Cover the brush drive at one end of a washing robot's head against spray, sun and fingers from above.
- Datum: the middle of an upright 8 mm mounting plate. y runs rearward from the roller's axis, z up from the glass.
- The plate's top edge is at z = 143.4 from y = 50 to 132. Ahead of that it falls at 20 degrees. M4 threads enter it from above at y = 60 and 95, and square to the slope near y = 10.
- Inboard, a 56 mm motor centred at y = 112, z = 108 reaches 148 mm from the datum.
- Outboard, a belt case and its screw heads reach 47 mm, up to z = 140.
- The brush hood fills the corner more than 8 mm inboard and ahead of y = 74.
- The underside stays open. 600 a year.

At 600 a year a large box-shaped cover suits vacuum-forming: one cheap tool, then a router. White ASA takes the sun and keeps the motor cooler than black would. All flanks lean so that the part leaves the tool, and outward edges have 6 mm radii, 12 mm on the band, so that the sheet doesn't thin there. The wall is 2.6 mm after forming.

The inside of the top and of the front slope lies on the plate's edge. That edge carries the cover and sets its height, and three screws hold it. The inner end leans, so it clears the motor by about 5 mm at mid-height and 1 mm at the top.

Over the belt case the cover rises 6 mm into a raised band, which clears the case and stiffens the free end. A formed sheet can't follow a sharp corner at the band's foot: bent to 3 mm, it would stand 0.4 mm off. So the foot has a 3 mm radius outside and 5.6 mm inside, which keeps the wall even. The band stands out by the same 6 mm all round, so that this radius fits along the whole foot. The corner for the hood is routed away with a 7 mm radius, so the finished cover is L-shaped. Its lower rim lies in one tilted plane and is trimmed in a single pass.

The model, in CadQuery:

```python
"""Drive cover, drawn on its rim: z = 0 is the tilted plane of the rim, y runs rearward along it from the front edge (the brief's y = -38, z = 76).
x runs inboard, with the middle of the mounting plate at x = -590. Each row of a section below is (distance, the brief's z): FRONT counts forward and BACK rearward from the roller's axis, OUTER outboard and INNER inboard from x = 0."""

import cadquery as cq

X, Y, Z = cq.Vector(1, 0, 0), cq.Vector(0, 1, 0), cq.Vector(0, 0, 1)
CLEAR = {3: 3.4, 4: 4.5, 5: 5.5, 6: 6.6, 8: 9.0}
EDGE_R = 6
PLATE_T, BEAM_HALF = 8, 554
PLATE_OUT = BEAM_HALF + PLATE_T
SPACER = (12, 5.5, 24)
CASE_X = PLATE_OUT + SPACER[2]
COVER_TOP, COVER_WALL, COVER_CUT, COVER_SCREW_Y = 146, 2.6, (-584, 78), (60, 95)
COVER_FRONT = [(-50, COVER_TOP), (29, 117), (38, 76)]
COVER_BACK = [(136, COVER_TOP), (144, 138), (151, 97)]
COVER_OUTER, COVER_INNER = [(620, COVER_TOP), (624, 76)], [(-440, COVER_TOP), (-430, 76)]
BAND_RISE, BAND_X, FOOT_R = 6, -610, 3  # the cover's outer end is a raised band, the same section grown all round; it has its full height from BAND_X outboard
BAND_OUTER = [(632, COVER_TOP + BAND_RISE), (645, 136), (648, 76)]
# INNER's distances are negative because they lie on the -x side, like the rest of the cover


def slope(a, b, way):
    """The plane through two points (distance along way, z) of a section; it faces out and up."""
    return cq.Plane(way * a[0] + Z * a[1], normal=way * (a[1] - b[1]) + Z * (b[0] - a[0]))


def flanks(section, *ways):
    return [slope(a, b, way) for way in ways for a, b in zip(section, section[1:])]


COVER_RIM = cq.Plane(
    (0, -COVER_FRONT[-1][0], COVER_FRONT[-1][1]),
    (1, 0, 0),
    (0, COVER_FRONT[-1][1] - COVER_BACK[-1][1], COVER_FRONT[-1][0] + COVER_BACK[-1][0]),
)
TO_RIM = COVER_RIM.location.inverse
COVER_FACETS = [
    cq.Plane(Z * COVER_TOP, normal=Z),
    *flanks(COVER_FRONT, -Y),
    *flanks(COVER_BACK, Y),
    *flanks(COVER_OUTER, -X),
    *flanks(COVER_INNER, X),
]
BAND_FACETS = [
    *COVER_FACETS[:-2],
    *[cq.Workplane(plane).workplane(offset=-BAND_RISE).plane for plane in flanks(BAND_OUTER, -X)],
    cq.Plane(X * (BAND_X + EDGE_R), normal=X),
]  # before it is grown
COVER_SLOPE = slope(*COVER_FRONT[:2], -Y)
COVER_SCREWS = [
    *[(cq.Vector(0, y, COVER_TOP), Z) for y in COVER_SCREW_Y],
    ((COVER_SLOPE.origin + cq.Vector(0, -COVER_FRONT[1][0], COVER_FRONT[1][1])) * 0.5, COVER_SLOPE.zDir),
]
COVER_SCREWS = [(point - X * (CASE_X + PLATE_T / 2), way) for point, way in COVER_SCREWS]


def faceted(facets, inset=0.0, radius=EDGE_R):
    """The solid under these facets with its edges rounded; inset: a face that lies so far inside it."""
    body = cq.Workplane().box(1400, 700, 500)
    for plane in facets:
        body = body.cut(cq.Workplane(plane).workplane(offset=-radius).rect(4000, 4000).extrude(2000))
    grown = body.solids().val().shell([], radius - inset)
    skin = max(grown.Shells(), key=lambda shell: shell.Area())
    return cq.Workplane(obj=cq.Solid.makeSolid(skin))


def cover_form(inset):
    edge = EDGE_R - inset
    foot = BAND_X + ((edge + BAND_RISE) ** 2 - edge ** 2) ** 0.5  # where the band's round edge meets the cover
    form = (
        faceted(COVER_FACETS, inset)
        .union(faceted(BAND_FACETS, inset - BAND_RISE))
        .edges()
        .filter(lambda e: abs(e.Center().x - foot) < 0.01)
        .fillet(FOOT_R + inset)  # a formed sheet can't follow a sharp corner
    )
    return cq.Workplane(obj=form.val().moved(TO_RIM))


def cover_notch():
    """The corner that the hood stands in."""
    edge = COVER_RIM.toLocalCoords(cq.Vector(0, COVER_CUT[1], COVER_TOP)).y
    return (
        cq.Workplane()
        .polyline([(COVER_CUT[0], -20), (-410, -20), (-410, edge), (COVER_CUT[0], edge)])
        .close()
        .extrude(COVER_TOP)
        .edges("|Z")
        .fillet(7)
    )


cover = (
    cover_form(0)
    .intersect(cq.Workplane().box(1400, 700, 500, centered=(True, True, False)))
    .cut(cover_form(COVER_WALL))
    .cut(cover_notch())
)
for point, way in COVER_SCREWS:
    hole = cq.Solid.makeCylinder(CLEAR[4] / 2, 6, point + way * 0.5, -way)
    cover = cover.cut(cq.Workplane(obj=hole.moved(TO_RIM)))

result = cover
```
